- Closes the gear room of a radio-control servo and mounts it in a model. Sizes in mm from the servo's base and the case's centre.
- Tray: cut-out 41 x 20.5, top face at z = 26.8. Four rubber grommets for 4.4 holes at (±5, ±24.3), slid in from the ends.
- Body below: spigot 17.7 x 38.2, seam at z = 22.1 with an O-ring of 0.6 cord round the spigot, screw posts up to z = 23.4. Four 2 mm thread-forming screws at (±7.3, ±17.5) reach z = 29.8.
- Output at y = 9.9: bearing 10 across, z = 34 to 37; O-ring 5.8 x 0.8 above it; horn from z = 38.7.
- Output wheel 17.2 across; its lug, 28° wide, radius 5 to 7.15, z = 30.1 to 32.1, must stop 90° each side of +y under 0.49 N m.
- Gear pins, 1.5, end at z = 34.2 (y = -1.35) and 35.0 (y = -10.5).
- Gears on these pins, to be held down with 0.25 end play: at y = -1.35 the third, 14.9 across, top at z = 33.7, with a dish 8.6 across down to z = 31.8; at y = -10.5 the second, its wheel 15.5 across at z = 23.9 to 25.6, its pinion 5.3 across up to z = 33.6.
- Label 15.2 x 10 x 0.15, let into the roof at y = -7.4.
- Dust, splashes, -20 to 60 °C, 1 m drop.
- 50,000 a year.

The tray lies under the tabs, so I part the mould there and draft the body both ways from it. The widest section is then 20.1 x 40.6 mm, inside the cut-out. PBT-GF30 keeps the bearing and pin positions steady in damp air.

The bearing's seat and both pin sockets lie on the core, so one piece of steel sets their spacing. The seat is 9.99 mm with six ribs that reach in to 9.94 mm; they grip the outer ring with little force.

Two stop blocks start 104° from +y, which is 90° of travel plus half the lug. At 6.3 mm radius they take 490 / 6.3 = 78 N.

The tabs are 2.5 mm thick, with 2.8 mm slots open to the ends for the grommets, and a gusset on each. The screws form 6.4 mm of thread, point included, in posts that are cut back round the output wheel. Above the second pin's socket the roof is only about 0.55 mm thick.

The model, in CadQuery:

```python
"""Top case."""

from math import cos, radians, sin, tan

import cadquery as cq

WIDTH, LENGTH, CORNER = 20, 40.5, 1.5  # at the upper seam; the case narrows from there to its base
WALL = 1.1
DRAFT = 0.5
SEAM_GAP = 0.1  # the rims stay this far apart; the corner posts take the screws' force
LEAD_IN = 0.3
ROOT_R = 0.35  # inside corners of the mouldings
CORD_ROOM = 0.48
REBATE_LAND = 0.4
UPPER_SEAM = 22.1
DECK_LIP = 23.4
CEILING, ROOF_UNDER = 34, 34.5
SHOULDER, LOW_SHOULDER, SHOULDER_EDGE = 35, 32.7, 0.5
SLOPE_FROM, SLOPE_TO, BACK_BEVEL_FROM = -7.5, -13.5, 18.5
ROOF, ROOF_WIDTH, ROOF_BACK, ROOF_FRONT, ROOF_FOOT = 35.8, 16.6, -1.1, -13.5, -15.8
PAD, PAD_WIDTH, PAD_FRONT, PAD_BACK = 35.9, 17.2, 0.1, 17.8  # the raised field round the output
ROOF_LEAN, FIELD_CORNER, EDGE_BLEND = 0.3, 0.5, 0.25
PAD_NOTCH_R, PAD_NOTCH_Y, PAD_CORNER = 2.9, -0.8, 1
BOSS_FOOT_D, BOSS_TOP_D, BOSS_TOP, COLLAR_D, COLLAR_TOP = 14, 11.4, 37.9, 8.8, 38.5
LABEL_WIDTH, LABEL_LENGTH, LABEL_THICK, LABEL_CORNER, LABEL_Y = 15.2, 10, 0.15, 0.6, -7.4
TAB_UNDER, TAB_THICK, TAB_WIDTH, OVER_TABS, TAB_CORNER = 26.8, 2.5, 17.4, 54.2, 1.2
MOUNT_X, MOUNT_Y, MOUNT_D, MOUNT_SLOT = 10, 48.6, 4.4, 2.8
GUSSET_WIDTH, GUSSET_LENGTH, GUSSET_HIGH, GUSSET_LOW = 1.8, 5.4, 1.5, 0.5
SCREW_X, SCREW_Y = 7.3, 17.5
SCREW_D = 2
SCREW_PILOT = 1.7
POST_R = 2
SCREW_PLACES = [(sx * SCREW_X, sy * SCREW_Y) for sy in (-1, 1) for sx in (-1, 1)]
IDLER_CENTRES, OUTPUT_CENTRES = 9.15, 11.25  # each within 0.03
STAGES = [  # module, teeth of pinion and wheel, centres, the pinion's profile shift and the wheel's addendum in modules, backlash
    (0.3, 9, 53, IDLER_CENTRES, 0.35, 0.1, 0.07),  # at stall: 1.6 N on a tooth, 13 MPa in the pinion's root and 20 in the wheel's
    (0.35, 9, 44, IDLER_CENTRES, 0.3, 0.2, 0.07),  # 8 N, 24 and 38 MPa
    (0.5, 8, 28, IDLER_CENTRES, 0.3, 0.9, 0.05),  # 28 N, 34 and 37 MPa
    (0.6, 10, 27, OUTPUT_CENTRES, 0.45, 0.8, 0.07),  # 60 N, 40 MPa, and 57 in the glass-filled output wheel
]
OUTPUT_Y = 9.9
CENTRE_Y = OUTPUT_Y - OUTPUT_CENTRES
MOTOR_Y = CENTRE_Y - IDLER_CENTRES
PIN_D = 1.5
PIN_SLIP = 0.02
CENTRE_PIN_LENGTH, CENTRE_PIN_Z = 13.8, 20.4
SECOND_PIN_LENGTH, SECOND_PIN_Z = 9.8, 25.2
PIN_BOSS_D = 3.4
PIN_ROOM = 0.1
PIN_LEAD_IN = 0.15
THRUST_GAP, END_PLAY = 0.05, 0.25
GEAR1_Z = 22.7
GEAR1_HEIGHT = 3.1
GEAR2_Z = 23.9
GEAR2_HEIGHT = 9.7
GEAR3_Z = GEAR1_Z + GEAR1_HEIGHT + THRUST_GAP
GEAR3_HEIGHT = 7.85
GEAR3_DISH = 1.9
OUTPUT_Z, OUTPUT_FACE = 24.2, 5.9
UPPER_BEARING_Z = CEILING
TRAVEL = 90
LUG_HALF_ANGLE = 14
LUG_INNER = 5
STOP_ANGLE = 22  # width of each stop block
BEARING_D = 10
BEARING_WIDTH = 3
CRUSH, CRUSH_R, CRUSH_RIBS = 0.06, 0.3, 6  # each outer ring is pressed to its shoulder by a tool on that ring
SEAT_FIT = 0.01
SHAFT_RING_D = 7.25
SHAFT_RING_ROOM = 1
SHAFT_HOLE_D = 6.2


def level(z, y=0):
    return cq.Workplane("XY", origin=(0, y, z))


def spread(height):
    """How far a drafted wall leans over that height."""
    return height * tan(radians(DRAFT))


def rounded(width, length, corner):
    return cq.Sketch().rect(width, length).vertices().fillet(corner)


def case_outline(inset=0.0, corner=None):
    return rounded(WIDTH - 2 * inset, LENGTH - 2 * inset, corner or CORNER - inset)


def inner_outline(inset):
    return case_outline(WALL + inset, CORNER / 2 - 0.15)


def field_outline(width, front, back, z):
    """A rounded rectangle on the centre line, from front to back."""
    place = cq.Location(cq.Vector(0, (front + back) / 2, z))
    return rounded(width, back - front, FIELD_CORNER).moved(place)


def cone(foot_r, top_r, height, x, y, z):
    return cq.Workplane(obj=cq.Solid.makeCone(foot_r, top_r, height, cq.Vector(x, y, z)))


def countersunk(radius, mouth_r, depth):
    """A hole that runs up from its 90 degree countersink."""
    return (
        cq.Workplane("XZ")
        .polyline([(0, 0), (mouth_r, 0), (radius, mouth_r - radius), (radius, depth), (0, depth)])
        .close()
        .revolve(360, (0, 0, 0), (0, 1, 0))
    )


def tip_radius(stage, wheel=True):
    module, pinion_teeth, wheel_teeth, _, shift, addendum, _ = STAGES[stage]
    return module * (wheel_teeth / 2 + addendum if wheel else pinion_teeth / 2 + 1 + shift)


def sector(inner, outer, start, end, height):
    def at(radius, angle):
        return radius * cos(radians(angle)), radius * sin(radians(angle))

    middle = (start + end) / 2
    return (
        cq.Workplane("XY")
        .moveTo(*at(inner, start))
        .lineTo(*at(outer, start))
        .threePointArc(at(outer, middle), at(outer, end))
        .lineTo(*at(inner, end))
        .threePointArc(at(inner, middle), at(inner, start))
        .close()
        .extrude(height)
    )


def ribbed_bore(height):
    """The seat of a bearing's outer ring."""
    ribs = (
        cq.Workplane("XY")
        .polarArray((BEARING_D - CRUSH) / 2 + CRUSH_R, 0, 360, CRUSH_RIBS)
        .circle(CRUSH_R)
        .extrude(height)
    )
    return cq.Workplane("XY").circle((BEARING_D - SEAT_FIT) / 2).extrude(height).cut(ribs)


def top_skin():
    rim = UPPER_SEAM + SEAM_GAP
    tab_top = TAB_UNDER + TAB_THICK
    outline = case_outline(-spread(TAB_UNDER - rim))
    skin = level(TAB_UNDER).placeSketch(outline).extrude(SHOULDER - TAB_UNDER, taper=DRAFT)  # drafted both ways from the tabs
    skin = skin.union(level(TAB_UNDER).placeSketch(outline).extrude(rim - TAB_UNDER, taper=DRAFT))
    # the shoulder drops toward the motor end, and is bevelled at the other
    slopes = (
        cq.Workplane("YZ")
        .polyline([(-LENGTH, LOW_SHOULDER), (SLOPE_TO, LOW_SHOULDER), (SLOPE_FROM, SHOULDER), (SLOPE_FROM, PAD), (-LENGTH, PAD)])
        .close()
        .polyline([(BACK_BEVEL_FROM, SHOULDER), (LENGTH / 2 + 0.2, LOW_SHOULDER), (LENGTH / 2 + 0.2, SHOULDER)])
        .close()
        .extrude(WIDTH, both=True)
    )
    skin = skin.cut(slopes)
    skin = skin.edges().filter(lambda e: e.BoundingBox().zmin > LOW_SHOULDER - 0.1).fillet(SHOULDER_EDGE)

    roof = (  # roof that carries the label
        cq.Workplane("XY")
        .placeSketch(
            field_outline(ROOF_WIDTH + 2 * ROOF_LEAN, ROOF_FOOT, ROOF_BACK + ROOF_LEAN, LOW_SHOULDER),
            field_outline(ROOF_WIDTH, ROOF_FRONT, ROOF_BACK, ROOF),
        )
        .loft(ruled=True)
    )
    skin = skin.union(roof).edges(">Z").fillet(EDGE_BLEND)
    label = rounded(LABEL_WIDTH + 0.2, LABEL_LENGTH + 0.2, LABEL_CORNER + 0.1)
    skin = skin.cut(level(ROOF, LABEL_Y).placeSketch(label).extrude(-LABEL_THICK))

    field = (  # raised field round the output
        cq.Sketch()
        .push([(0, (PAD_FRONT + PAD_BACK) / 2)])
        .rect(PAD_WIDTH, PAD_BACK - PAD_FRONT)
        .reset()
        .push([(0, PAD_NOTCH_Y)])
        .circle(PAD_NOTCH_R, mode="s")
        .reset()
        .vertices()
        .fillet(PAD_CORNER)
    )
    skin = skin.union(level(SHOULDER).placeSketch(field).extrude(PAD - SHOULDER, taper=8))
    skin = skin.edges(">Z").fillet(EDGE_BLEND)
    # bearing boss and collar
    skin = skin.union(cone(BOSS_FOOT_D / 2, BOSS_TOP_D / 2, BOSS_TOP - PAD, 0, OUTPUT_Y, PAD))
    skin = skin.edges(">Z").fillet(0.8)
    skin = skin.union(cone(COLLAR_D / 2, COLLAR_D / 2 - 0.2, COLLAR_TOP - BOSS_TOP, 0, OUTPUT_Y, BOSS_TOP))
    skin = skin.edges(">Z").fillet(EDGE_BLEND)

    # mounting tabs
    tabs = rounded(TAB_WIDTH, OVER_TABS, TAB_CORNER)
    skin = skin.union(level(TAB_UNDER).placeSketch(tabs).extrude(TAB_THICK, taper=2 * DRAFT))
    slot_length = OVER_TABS - MOUNT_Y
    slot = (
        cq.Workplane("XY")
        .center(slot_length / 2, 0)
        .rect(slot_length, MOUNT_SLOT)
        .extrude(-TAB_THICK, taper=2 * DRAFT)
    )
    mount = cq.Workplane("XY").circle(MOUNT_D / 2).extrude(-TAB_THICK, taper=2 * DRAFT).union(slot)
    for end in (-1, 1):
        for side in (-1, 1):
            skin = skin.cut(
                mount.rotate((0, 0, 0), (0, 0, 1), 90 * end)
                .translate((side * MOUNT_X / 2, end * MOUNT_Y / 2, tab_top))
            )
    skin = (
        skin.edges()
        .filter(lambda e: abs(e.Center().z - tab_top) < 0.01
                and max(abs(v.Y) for v in e.Vertices()) > LENGTH / 2 + 0.5)
        .fillet(EDGE_BLEND)
    )

    # one on each tab
    tip = LENGTH / 2 + GUSSET_LENGTH
    gusset_side = (
        cq.Workplane("YZ")
        .polyline([(-tip, tab_top), (tip, tab_top), (tip, tab_top + GUSSET_LOW), (LENGTH / 2, tab_top + GUSSET_HIGH),
                   (-LENGTH / 2, tab_top + GUSSET_HIGH), (-tip, tab_top + GUSSET_LOW)])
        .close()
        .extrude(GUSSET_WIDTH, both=True)
    )
    gussets = (
        level(tab_top)
        .slot2D(2 * tip, GUSSET_WIDTH, 90)
        .extrude(GUSSET_HIGH + 0.1, taper=3)
        .intersect(gusset_side)
    )
    gussets = (
        gussets.edges()
        .filter(lambda e: e.BoundingBox().zmin > tab_top + 0.1
                and e.Center().x ** 2 + (abs(e.Center().y) - LENGTH / 2) ** 2 > 0.01)
        .fillet(EDGE_BLEND)
    )
    return skin.union(gussets)


def gear_room():
    """The hollow of the top case, less its posts."""
    rim = UPPER_SEAM + SEAM_GAP
    low = LOW_SHOULDER - WALL
    room = level(rim).placeSketch(inner_outline(0)).extrude(CEILING - rim, taper=DRAFT)
    slopes = (
        cq.Workplane("YZ")
        .polyline([(-LENGTH, low), (SLOPE_TO + 0.3, low), (SLOPE_FROM + 0.8, CEILING), (-LENGTH, CEILING)])
        .close()
        .polyline([(BACK_BEVEL_FROM - 0.6, CEILING), (LENGTH / 2, low - 0.5), (LENGTH / 2, CEILING)])
        .close()
        .extrude(WIDTH, both=True)
    )
    room = room.cut(slopes)
    room = room.edges().filter(lambda e: e.BoundingBox().zmin > low - 0.1).fillet(ROOT_R)
    under_roof = (  # under the label's roof
        cq.Workplane("XY")
        .placeSketch(
            field_outline(ROOF_WIDTH - 2 * WALL + 2 * ROOF_LEAN, ROOF_FOOT + ROOT_R,
                          CENTRE_Y - PIN_BOSS_D + ROOF_LEAN, low - ROOT_R),
            field_outline(ROOF_WIDTH - 2 * WALL, ROOF_FRONT + WALL / 2, CENTRE_Y - PIN_BOSS_D, ROOF_UNDER),
        )
        .loft(ruled=True)
    )
    room = room.union(under_roof).edges(">Z").fillet(ROOT_R)
    # screw posts, cut back round the output wheel
    height = CEILING - DECK_LIP
    wheel_r = tip_radius(3) + 0.23
    wheel_room = cone(wheel_r, wheel_r - spread(height), height, 0, OUTPUT_Y, DECK_LIP)
    # rounded squares that reach from the screws out into the corners
    post = level(DECK_LIP).placeSketch(rounded(4 * POST_R, 4 * POST_R, POST_R)).extrude(height, taper=-DRAFT)
    for x, y in SCREW_PLACES:
        place = (x + POST_R * x / abs(x), y + POST_R * y / abs(y), 0)
        room = room.cut(post.translate(place).cut(wheel_room))
    return room


rim = UPPER_SEAM + SEAM_GAP
seat_top = UPPER_BEARING_Z + BEARING_WIDTH
stop_from = TRAVEL + LUG_HALF_ANGLE
stop_under = OUTPUT_Z + OUTPUT_FACE + END_PLAY + 0.15

case = top_skin().cut(gear_room())
# rebate for the seam ring
case = case.cut(level(rim).placeSketch(case_outline(REBATE_LAND)).extrude(CORD_ROOM - SEAM_GAP))
for start in (90 + stop_from, 90 - stop_from - STOP_ANGLE):  # end stops of the output
    stop = sector(LUG_INNER + 0.4, WIDTH / 2 - 0.3, start, start + STOP_ANGLE, CEILING - stop_under)
    case = case.union(stop.translate((0, OUTPUT_Y, stop_under)))
for y, gear_top, pin_top in ((CENTRE_Y, GEAR3_Z + GEAR3_HEIGHT - GEAR3_DISH, CENTRE_PIN_Z + CENTRE_PIN_LENGTH),
                             (MOTOR_Y, GEAR2_Z + GEAR2_HEIGHT, SECOND_PIN_Z + SECOND_PIN_LENGTH)):  # pin bosses
    under = gear_top + END_PLAY
    case = case.union(cone(PIN_BOSS_D / 2, PIN_BOSS_D / 2 + 0.1, ROOF_UNDER - under, 0, y, under))
    pin_r = (PIN_D + PIN_SLIP) / 2
    case = case.cut(countersunk(pin_r, pin_r + PIN_LEAD_IN, pin_top + PIN_ROOM - under).translate((0, y, under)))
case = case.cut(ribbed_bore(seat_top - CEILING).translate((0, OUTPUT_Y, CEILING)))  # bearing seat
case = case.cut(cone(BEARING_D / 2 + LEAD_IN, BEARING_D / 2 - LEAD_IN, 2 * LEAD_IN, 0, OUTPUT_Y, CEILING))
# room of the shaft's ring; its lead-in clears the inner ring
case = case.cut(countersunk(SHAFT_RING_D / 2, SHAFT_RING_D / 2 + 0.2, SHAFT_RING_ROOM).translate((0, OUTPUT_Y, seat_top)))
case = case.cut(level(seat_top, OUTPUT_Y).circle(SHAFT_HOLE_D / 2).extrude(COLLAR_TOP - UPPER_BEARING_Z))
for x, y in SCREW_PLACES:  # pilot holes, cored up to the wall
    depth = (SHOULDER - ROOT_R if y > 0 else LOW_SHOULDER) - WALL - DECK_LIP
    case = case.cut(cone(SCREW_PILOT / 2 + 0.02, SCREW_PILOT / 2 + 0.02 - spread(depth), depth, x, y, DECK_LIP))
    case = case.cut(cone(SCREW_D / 2 + 0.05, SCREW_PILOT / 2 - 0.05, 2 * LEAD_IN, x, y, DECK_LIP))

result = case
```
